- Small insert behind a sprayer's orifice. It makes the liquid spin into mist when the nozzle cap is screwed home, and lets it past for a jet when the cap is backed off by up to two turns (1.5 mm).
- Datum: front end of the lance.
- Lance: 6 mm bore, 9 mm outside, with an inner groove 7.2 mm across from 15 to 17 mm behind the datum.
- Cap: 8.3 mm bore, flat floor 3 mm ahead of the datum when home, 1 mm orifice on the axis.
- It must stay in the lance when the cap is off, yet be free to settle flat on the cap's floor.
- Liquid at 3 bar flows forward past it: cleaners, light oils, plant treatments.
- Fitted by a push from the front.
- Make 100,000 a year.

Acetal is springy and moulds sharply, which suits both snap legs and fine grooves. The tip is moulded on its side, with a slide for the face.

The head is a 7 mm disc, so liquid passes round it in the 8.3 mm bore. Its face has a swirl chamber, 3.4 mm across and 1 mm deep, fed by two tangential grooves 1.2 mm wide. Together the grooves pass 2.4 mm², three times the orifice's area, so the orifice sets the flow. When the cap backs off, a gap opens at the face and the liquid bypasses them.

Two legs reach down the bore, and their barbs catch in the groove. Each springs in by 0.49 mm on the way, since the corners of the flat, 1.8 mm wide barb meet the round bore first. The barbs have 0.2 mm of float, so the flow can lay the face on the cap's floor.

A 5.4 mm wide fin centres the tip in the bore. Its shoulders keep the disc off the lance's end, so the way past stays open.

CAD program (CadQuery, mm):

```python
"""Swirl tip. Two barbed legs hold it in the lance; two tangential grooves feed the swirl chamber in its face."""

import math
import cadquery as cq

DRAFT = 1
LANCE_END = 139.5
CAP_AT = 123
CAP_FLOOR = 19.5
TIP_D, TIP_GAP, TIP_FLOAT, TIP_FIN_T, TIP_FIN_L, TIP_FIN_W = 7, 1, 0.2, 1.8, 3, 5.4
LEG_X = (0.8, 2.65)
LEG_W = 1.8
BARB_X = 3.35
BARB_L = 2
CATCH_DEPTH = 15
SWIRL_D, SWIRL_W, SWIRL_DEPTH = 3.4, 1.2, 1
TIP_FACE = CAP_AT + CAP_FLOOR - LANCE_END

(inner, outer), barb = LEG_X, -CATCH_DEPTH - TIP_FLOAT
tip = cq.Workplane("XY", origin=(0, 0, TIP_GAP)).circle(TIP_D / 2).extrude(TIP_FACE - TIP_GAP)

# A fin centres it in the bore, and the fin's shoulders keep the head off the lance's end
for width, foot in ((TIP_FIN_W, -TIP_FIN_L), (TIP_D - 0.3, TIP_FLOAT)):
    top = TIP_GAP + 0.5
    fin = (
        cq.Workplane("XZ")
        .moveTo(0, (foot + top) / 2)
        .rect(TIP_FIN_T, top - foot)
        .extrude(width / 2, both=True, taper=DRAFT)
    )
    tip = tip.union(fin)

leg = (
    cq.Workplane("XZ")
    .polyline([
        (inner, TIP_GAP), (inner, barb - BARB_L), (outer - 0.15, barb - BARB_L), (BARB_X, barb - 0.3), (BARB_X, barb),
        (outer, barb), (outer, TIP_GAP),
    ])
    .close()
    .extrude(LEG_W / 2, both=True)
)
tip = tip.union(leg).union(leg.mirror("YZ"))

# The swirl chamber and its two grooves, in one outline
r = SWIRL_D / 2
groove_x = r - SWIRL_W
groove_y = math.sqrt(r**2 - groove_x**2)
mid = r * math.sqrt(0.5)
swirl = (
    cq.Workplane("XY", origin=(0, 0, TIP_FACE))
    .moveTo(r, 0)
    .lineTo(r, TIP_D / 2)
    .lineTo(groove_x, TIP_D / 2)
    .lineTo(groove_x, groove_y)
    .threePointArc((-mid, mid), (-r, 0))
    .lineTo(-r, -TIP_D / 2)
    .lineTo(-groove_x, -TIP_D / 2)
    .lineTo(-groove_x, -groove_y)
    .threePointArc((mid, -mid), (r, 0))
    .close()
    .extrude(-SWIRL_DEPTH)
)

result = tip.cut(swirl)
```
